Needed: 2,000 a year of the hinged inner end of a multicopter's folding arm. Datum: the upright pivot axis at mid-height, x outward along the arm, mm.

- Turns by hand through 58° toward −y on a fixed 7.95 mm upright sleeve. Folded, it lies beside a fixed arm, whose clamp then reaches to y −13.88 at x 11, measured in the turned piece.
- A friction washer supports it at z −12.75 and a spring stack presses on it at z +12.75 with 600 N. Both are up to 16 mm across.
- The centre's plates lie at z ±14.5.
- Holds a 25 mm tube that starts at x 12. A 2 mm spring pin sets the tube at x 25. The next piece on the tube starts at x 49.
- Two 2.6 mm leads and one of 1.8 mm pass the sleeve into the tube, through a rubber grommet for a 17 mm hole.
- The rotor lifts with 19 N at x 368; a lock at x 54 holds the arm down, so that this piece presses down on its washer with 110 N more.
- Half the arms carry the piece upside down. Outdoors, dry.

Two thin ears and a split ring have to come out of one block, so it is milled from 7075-T6.

The ears are 3.75 mm thick with their outer faces at ±12.75, where washer and springs bear. That leaves 18 mm between them for the leads, which pass either side of the sleeve. Their 8 mm eyes have 0.05 mm of play. Eyes and faces are symmetrical about mid-height, so the piece works either way up.

The ring is eight-sided and 27.4 mm across, which clears each plate by 0.8 mm and, when folded, the fixed arm's clamp by 0.18 mm. Only about 1.2 mm of metal remains at its flats, another reason for the stronger alloy.

The tube sits 22 mm deep in a 25.06 mm bore, against a shoulder with a 17 mm throat for the grommet. A 1 mm slit along one side lets an M2.5 screw in a side lug draw the ring shut. The pin's hole, drilled from one face, fixes the tube's place and angle.

The model, in CadQuery:

```python
"""Arm root."""

import cadquery as cq

TUBE_D = 25
TUBE_R = TUBE_D / 2
TUBE_END = 379  # hub to the outer end of every arm tube
FOLDING_TUBE_L = 330
PLATE_GAP = 29
INSIDE = PLATE_GAP / 2  # arm axis to the plates' inner faces
M2_5_CLEAR = 2.7
BOND = 0.06  # play on the diameter of the tube's seat, before the screw draws it shut
LEAD_IN = 0.5  # the chamfer at the mouth of the tube's bore
PEG_D = 2
PIVOT_R = 37
PIVOT_D = 8
SLEEVE_LEAD = 0.3
SLEEVE_FLANGE = 1.25
THRUST_T = 0.5
ROOT_W, ROOT_END, ROOT_EAR_R, ROOT_EAR_T = 27.4, 34, 8, 3.75
EAR_Z = INSIDE - SLEEVE_FLANGE - THRUST_T  # the ears' outer faces
ROOT_FROM, ROOT_THROAT = 8.5, 17  # the shoulder behind the tube, and the leads' way through it
ROOT_TUBE = TUBE_END - FOLDING_TUBE_L - PIVOT_R  # pivot to the tube's inner end
ROOT_LUG_L, ROOT_PINCH, ROOT_PEG_X = 10, (29, 17), 25  # the pinch screw: from the pivot, beside the tube
ROOT_CORNER_CUT = 6.5
LUG_H, LUG_FILLET, SLIT = 11, 3, 1
PINCH_SINK_D, PINCH_SINK = 4.8, 2.6


def ring(x0, x1, width, cut):
    """The eight-sided outside of a collar."""
    return cq.Workplane("YZ", origin=(x0, 0, 0)).rect(width, width).extrude(x1 - x0).edges("|X").chamfer(cut)


def side_lug(x0, x1, reach):
    y0 = TUBE_R + LEAD_IN
    return (
        cq.Workplane("XY")
        .box(x1 - x0, reach - y0, LUG_H)
        .edges("|Z and >Y")
        .fillet(LUG_FILLET)
        .translate(((x0 + x1) / 2, (y0 + reach) / 2, 0))
    )


def tube_seat(x0, x1, play=BOND):
    """A bore along x, with its lead-in at x1."""
    r = (TUBE_D + play) / 2
    return (
        cq.Workplane("XY")
        .polyline([(x0, 0), (x1, 0), (x1, r + LEAD_IN), (x1 - LEAD_IN, r), (x0, r)])
        .close()
        .revolve(360, (0, 0, 0), (1, 0, 0))
    )


root = (
    ring(ROOT_FROM, ROOT_END, ROOT_W, ROOT_CORNER_CUT)
    .union(side_lug(ROOT_END - ROOT_LUG_L, ROOT_END, ROOT_PINCH[1] + 4))
    .copyWorkplane(cq.Workplane("XY", origin=(0, 0, LUG_H / 2)))
    .pushPoints([ROOT_PINCH])
    .cboreHole(M2_5_CLEAR, PINCH_SINK_D, PINCH_SINK, LUG_H / 2)
    .pushPoints([ROOT_PINCH])
    .hole(2.5)
    .cut(tube_seat(ROOT_TUBE, ROOT_END))
    .cut(cq.Workplane("YZ").circle(ROOT_THROAT / 2).extrude(ROOT_END))
    .cut(cq.Workplane("XY").box(2 * ROOT_END, 2 * TUBE_D, SLIT).translate((ROOT_TUBE, TUBE_D, 0)))
    .copyWorkplane(cq.Workplane("XY", origin=(0, 0, ROOT_W / 2)))
    .pushPoints([(ROOT_PEG_X, 0)])
    .hole(PEG_D, TUBE_R)
)

# Two ears stand on the shoulder and turn on the pivot; the leads pass between them.
ear = (
    cq.Workplane("XY", origin=(0, 0, EAR_Z - ROOT_EAR_T))
    .moveTo(ROOT_FROM, ROOT_EAR_R)
    .lineTo(0, ROOT_EAR_R)
    .threePointArc((-ROOT_EAR_R, 0), (0, -ROOT_EAR_R))
    .lineTo(ROOT_FROM, -ROOT_EAR_R)
    .close()
    .extrude(ROOT_EAR_T)
    .copyWorkplane(cq.Workplane("XY", origin=(0, 0, EAR_Z)))
    .pushPoints([(0, 0)])
    .cskHole(PIVOT_D, PIVOT_D + 2 * SLEEVE_LEAD, 90, EAR_Z)
)

result = root.union(ear).union(ear.mirror("XY"))
```
